- The visible front of a bathroom ceiling heater, removed by hand for cleaning.
- Datum: the panel's face, at the module's centre; x along.
- Replaces a 600 × 300 mm clip-in tile with turned edges 18 mm high.
- Housing wall: 576 × 276 mm outside, 2.5 mm thick, with a 593 × 293 mm rim 8.2 mm behind the face. A 5 mm foam strip between front and rim is squeezed to 3.7 mm.
- Lamp at x 16: diffuser 288 × 233 mm; the lamp pan's flange lies 12 mm behind the face, with six 2.9 mm screws at x -104, 16 and 136, y ±121.
- Outlet grille at x 224: 89.5 × 233 mm; its ears seat 10 mm behind the face, with four 2.9 mm screws at x 202 and 246, y ±123.
- Room air enters round x -207, up to 300 m³/h; no view inside, no 12 mm finger.
- Four catch studs, 16 mm behind the face, at x -170 and 177, y ±126.5.
- Must find its place when offered up overhead.
- Steam and cleaners; 50,000 a year.

A show face with openings, ribs and bosses suits one injection moulding in flame-retardant ABS. The panel is 2.5 mm thick, and a raised bead, 6 mm above the flange, surrounds it. The flange is 599.5 × 299.5 mm, half a millimetre under the module, with a 1.2 mm turned edge for the ceiling's rails.

The intake slats slope at a pitch of 11.8 mm. Each ends 0.5 mm short of where the next begins, seen square on. That all but hides the inside from straight below, though not from an angle along the slope, and the two mould halves can still part between the slats without slides. The gaps are 9.6 mm at the face.

Twelve ribs behind the panel slip inside the housing wall with 1 mm of play. Their tips stand 4.5 mm further in, so a front held askew still enters. Their shoulders seat on the rim and set the foam's squeeze.

A shallow rib locates the diffuser. Drafted bosses with cored holes take the screws of lamp, grille and studs, so none shows.

CAD program (FreeCAD, mm):

```python
"""Fascia."""

from math import radians, sin, sqrt, tan

import FreeCAD as App
import Part
from FreeCAD import Vector

WALL, THIN = 2.5, 2  # walls of the large and of the small mouldings
DRAFT, RIB_DRAFT = 1, 0.5
MODULE_L, MODULE_W, MODULE_PLAY = 600, 300, 0.5  # mates with a 600 x 300 clip-in ceiling module
FASCIA_L, FASCIA_W = MODULE_L - MODULE_PLAY, MODULE_W - MODULE_PLAY
FLANGE_Z, CREST_Z = -2, 4
BEAD_L, BEAD_W, BEAD_R = 580, 280, 19
COVE, CREST, DISH = 7, 2.2, 13  # widths outward and inward from the bead's edge
INTAKE_X, INTAKE_L, INTAKE_W, INTAKE_R = -207.5, 120, 232, 12
SLATS, SLAT_PITCH, SLAT_LAND, SLAT_DEEP = 19, 11.8, 2.2, 10
LAMP_X, WINDOW_L, WINDOW_W, WINDOW_R, WINDOW_DEEP = 16, 280, 225, 5, 4
OUTLET_X, OUTLET_GAP = 224, 0.5
SKIRT_Z, SKIRT_T = -20, 1.2  # turned edge; it slides into the jaw of the ceiling's rail beside the next tile's
GUIDE_XS, GUIDE_YS, GUIDE_Z, GUIDE_PLAY, GUIDE_LEAD = (-230, -60, 80, 224), (-90, 90), -31, 1, 4.5
CATCHES = [(x, y) for x in (-170, 177) for y in (-126.5, 126.5)]
STUD_Z = -16
GRILLE_L, GRILLE_W, GRILLE_R = 89.5, 233, 2.5
EAR_Z = -12
GRILLE_EARS = [(x, y) for x in (-22, 22) for y in (-123, 123)]  # clear of the housing's steel clips, which open round the catch studs
DIFFUSER_LAP = 4
PAN_Z = -12
PAN_SCREWS = [(x, y) for x in (-120, 0, 120) for y in (-121, 121)]
PANEL_Z = 180
SEAL_FITTED = 3.7
RIM_Z = PANEL_Z + FLANGE_Z - WALL - SEAL_FITTED
BOX_L = 576
BOX_W = 276
LAMP_SCREW = (2.9, 9.5)

UP = Vector(0, 0, 1)


def rounded(length, width, radii, z=0):
    """A rectangular wire at z, its corner radii listed anticlockwise from the +x +y corner."""
    corners = []
    for (sx, sy), r in zip([(1, 1), (-1, 1), (-1, -1), (1, -1)], radii):
        centre = Vector(sx * (length / 2 - r), sy * (width / 2 - r), z)
        ends = [centre + Vector(sx * r, 0, 0), centre + Vector(0, sy * r, 0)]
        if sx != sy:
            ends.reverse()
        corners.append((centre, r, ends))
    edges = []
    for i, (centre, r, ends) in enumerate(corners):
        if r:
            edges.append(Part.makeCircle(r, centre, UP, 90 * i, 90 * i + 90))
        edges.append(Part.makeLine(ends[1], corners[(i + 1) % 4][2][0]))
    return Part.Wire(edges)


def drafted(length, width, radii, z0, z1, angle):
    """A flat outline that stands at z0 and narrows on its way to z1."""
    inset = abs(z1 - z0) * tan(radians(angle))
    narrowed = [r - inset if r else 0 for r in radii]
    return Part.makeLoft(
        [rounded(length, width, radii, z0), rounded(length - 2 * inset, width - 2 * inset, narrowed, z1)],
        True,
        True,
    )


def block(length, width, r, z0, z1, angle=DRAFT):
    """A round-cornered block of that size at z0, which narrows on its way to z1."""
    return drafted(length, width, [r] * 4, z0, z1, angle)


def plate(length, width, r, depth):
    """A round-cornered plate from z = 0 down."""
    return Part.Face(rounded(length, width, [r] * 4)).extrude(Vector(0, 0, -depth))


def post(d, h, angle=RIB_DRAFT):
    """A drafted round post, d across at its tip at z = 0, with its root h above."""
    return Part.makeCone(d / 2, d / 2 + h * sin(radians(angle)), h)


def boss(screw, h):
    return post(2.2 * screw[0], h)


def pilot(screw, depth, share=0.8):
    """The cored hole above z = 0 in which a screw forms its thread."""
    r = round(share * screw[0], 1) / 2
    return Part.makeCone(r, r - depth * sin(radians(RIB_DRAFT)), depth)


def spread(solid, points, z, x=0):
    """Copies of a solid at the points, at height z and shifted by x."""
    return [solid.translated(Vector(x + px, py, z)) for px, py in points]


def intake_block(grow, z0, z1):
    r = INTAKE_R + grow
    solid = drafted(INTAKE_L + 2 * grow, INTAKE_W + 2 * grow, [0, r, r, 0], z0, z1, DRAFT)
    return solid.translated(Vector(INTAKE_X, 0, 0))


def along_slats(*section):
    """A section, drawn from the middle of a slat's land, run along every slat."""
    row = []
    count = SLATS + 4
    for i in range(count):
        y0 = (i - (count - 1) / 2) * SLAT_PITCH
        points = [Vector(INTAKE_X - INTAKE_L, y0 + y, z) for y, z in section]
        row.append(Part.Face(Part.makePolygon(points + points[:1])).extrude(Vector(2 * INTAKE_L, 0, 0)))
    return Part.makeCompound(row)


SLAT_TIP = (SLAT_PITCH - 1.6, 1.7 - SLAT_DEEP)
SLAT_NOSE = (SLAT_PITCH - SLAT_LAND / 2, -0.8)  # the next slat begins just past this one's tip


def guide_rib():
    """Stands inside the housing's wall, whose outer face lies at y = 0: its tip leads the wall in, and its shoulder seats on the rim."""
    y, seat = -WALL - GUIDE_PLAY, RIM_Z - PANEL_Z
    section = [(y - 6, -1), (y - 5.7, GUIDE_Z), (y - GUIDE_LEAD, GUIDE_Z), (y - 0.3, GUIDE_Z + 2 * GUIDE_LEAD), (y, seat), (1.3, seat), (1.5, 1), (y, 1)]
    points = [Vector(-THIN, py, pz) for py, pz in section]
    rib = Part.Face(Part.makePolygon(points + points[:1])).extrude(Vector(2 * THIN, 0, 0))
    return rib.common(block(1.7, 40, 0, 1, GUIDE_Z, RIB_DRAFT))


edge, under = BEAD_W / 2, FLANGE_Z - WALL
straight_l, straight_w = BEAD_L - 2 * BEAD_R, BEAD_W - 2 * BEAD_R

fascia = block(FASCIA_L, FASCIA_W, 1.5, under, FLANGE_Z, RIB_DRAFT)
fascia = fascia.fuse(block(FASCIA_L, FASCIA_W, 1.5, under, SKIRT_Z, RIB_DRAFT))
fascia = fascia.cut(block(FASCIA_L - 2 * SKIRT_T, FASCIA_W - 2 * SKIRT_T, 0.5, SKIRT_Z, under, RIB_DRAFT))
fascia = fascia.cut(plate(BEAD_L + 2 * COVE, BEAD_W + 2 * COVE, BEAD_R + COVE, -under))


def on_section(y, z):
    return Vector(-straight_l / 2, y, z)


def arc(centre, start, end):
    """The shorter arc round a centre from start to end."""
    middle = (start - centre) + (end - centre)
    middle.normalize()
    return Part.Arc(start, centre + middle * (start - centre).Length, end).toShape()


def crest_round(centre, r, side, size=0.8):
    """Centre, foot and top of the round between the crest and a hollow arc, which lies on that side of its own centre."""
    z = CREST_Z - size
    middle = on_section(centre.y + side * sqrt((r + size) ** 2 - (z - centre.z) ** 2), z)
    return middle, centre + (middle - centre) * (r / (r + size)), middle + Vector(0, 0, size)


# cove, crest and dish of the bead
rise = CREST_Z - FLANGE_Z
cove_r = (COVE**2 + rise**2) / (2 * rise)
cove_centre = on_section(edge + COVE, FLANGE_Z + cove_r)
cove_start = on_section(edge + COVE, FLANGE_Z)

dish_start, dish_end, dish_sag = on_section(edge - CREST, CREST_Z), on_section(edge - DISH, 0), 0.6
chord = dish_end - dish_start
dish_r = ((chord.Length / 2) ** 2 + dish_sag**2) / (2 * dish_sag)
normal = Vector(0, chord.z, -chord.y)
normal.normalize()
dish_centre = (dish_start + dish_end) * 0.5 + normal * (dish_r - dish_sag)

outer, outer_foot, outer_top = crest_round(cove_centre, cove_r, -1)
inner, inner_foot, inner_top = crest_round(dish_centre, dish_r, 1)
underside = Part.makePolygon([
    dish_end,
    on_section(edge - DISH, -WALL),
    on_section(edge - 2.5, CREST_Z - 3),
    on_section(edge + 1.5, under),
    on_section(edge + COVE, under),
    cove_start,
])
bead = Part.Face(Part.Wire([
    arc(cove_centre, cove_start, outer_foot),
    arc(outer, outer_foot, outer_top),
    Part.makeLine(outer_top, inner_top),
    arc(inner, inner_top, inner_foot),
    arc(dish_centre, inner_foot, dish_end),
] + underside.Edges))

# two sides and two corners of the bead, then the same turned half round
corner = Vector(-straight_l / 2, straight_w / 2, 0)
next_corner = Vector(-straight_l / 2, -straight_w / 2, 0)
end_bead = bead.rotated(corner, UP, 90)
ring = [
    bead.extrude(Vector(straight_l, 0, 0)),
    bead.revolve(corner, UP, 90),
    end_bead.extrude(Vector(0, -straight_w, 0)),
    end_bead.translated(Vector(0, -straight_w, 0)).revolve(next_corner, UP, 90),
]
ring += [piece.rotated(Vector(0, 0, 0), UP, 180) for piece in ring]
fascia = fascia.fuse(ring)
fascia = fascia.fuse(plate(BEAD_L - 2 * DISH, BEAD_W - 2 * DISH, BEAD_R - DISH, WALL)).removeSplitter()

# intake: the room above and the room below each sloping slat
fascia = fascia.fuse(intake_block(THIN, -WALL, -SLAT_DEEP))
above = along_slats((SLAT_LAND / 2, 0), (SLAT_TIP[0] - 0.8, SLAT_TIP[1]), SLAT_TIP, SLAT_NOSE, (SLAT_NOSE[0], 0))
below = along_slats(SLAT_NOSE, SLAT_TIP, (SLAT_TIP[0], -SLAT_DEEP), (SLAT_TIP[0] + SLAT_PITCH - 1.8, -SLAT_DEEP))
fascia = fascia.cut(above.common(intake_block(0, 0, -SLAT_DEEP)))
fascia = fascia.cut(below.common(intake_block(-0.3, -SLAT_DEEP, 0)))

# lamp window with its lip, and the rib that locates the diffuser
lamp = Vector(LAMP_X, 0, 0)
seat_l, seat_w = WINDOW_L + 2 * DIFFUSER_LAP + 0.6, WINDOW_W + 2 * DIFFUSER_LAP + 0.6
fascia = fascia.fuse(block(seat_l + 3.4, seat_w + 3.4, 5, -WALL, PAN_Z + 3).translated(lamp))
fascia = fascia.cut(block(seat_l, seat_w, 3.3, PAN_Z + 3, -WALL).translated(lamp))
fascia = fascia.fuse(block(WINDOW_L + 3, WINDOW_W + 3, WINDOW_R + 1.5, -WALL, -WINDOW_DEEP).translated(lamp))
fascia = fascia.cut(block(WINDOW_L, WINDOW_W, WINDOW_R, 0, -WINDOW_DEEP, 8).translated(lamp))
fascia = fascia.removeSplitter()
window_rim = [
    e
    for e in fascia.Edges
    if all(
        abs(v.X - LAMP_X) < WINDOW_L / 2 + 1 and abs(v.Y) < WINDOW_W / 2 + 1 and abs(v.Z) < 0.1
        for v in e.Vertexes
    )
]
fascia = fascia.makeFillet(1, window_rim)
fascia = fascia.fuse(spread(boss(LAMP_SCREW, -PAN_Z - 1), PAN_SCREWS, PAN_Z, LAMP_X))
fascia = fascia.cut(spread(pilot(LAMP_SCREW, -PAN_Z - THIN), PAN_SCREWS, PAN_Z, LAMP_X))

outlet = block(GRILLE_L + 2 * OUTLET_GAP, GRILLE_W + 2 * OUTLET_GAP, GRILLE_R + OUTLET_GAP, 0, -WALL)
fascia = fascia.cut(outlet.translated(Vector(OUTLET_X, 0, 0)))
fascia = fascia.fuse(spread(boss(LAMP_SCREW, -EAR_Z - THIN - 1), GRILLE_EARS, EAR_Z + THIN, OUTLET_X))
fascia = fascia.cut(spread(pilot(LAMP_SCREW, -EAR_Z - THIN - 1.8), GRILLE_EARS, EAR_Z + THIN, OUTLET_X))

fascia = fascia.fuse(spread(boss(LAMP_SCREW, -STUD_Z - 1), CATCHES, STUD_Z))
fascia = fascia.cut(spread(pilot(LAMP_SCREW, -STUD_Z - WALL), CATCHES, STUD_Z))

guides = [(s * BOX_L / 2, y, -90 * s) for s in (-1, 1) for y in GUIDE_YS]
guides += [(x, s * BOX_W / 2, 90 - 90 * s) for x in GUIDE_XS for s in (-1, 1)]
rib = guide_rib()
fascia = fascia.fuse([rib.rotated(Vector(0, 0, 0), UP, turn).translated(Vector(x, y, 0)) for x, y, turn in guides])

result = fascia.removeSplitter()
Part.show(result)
```
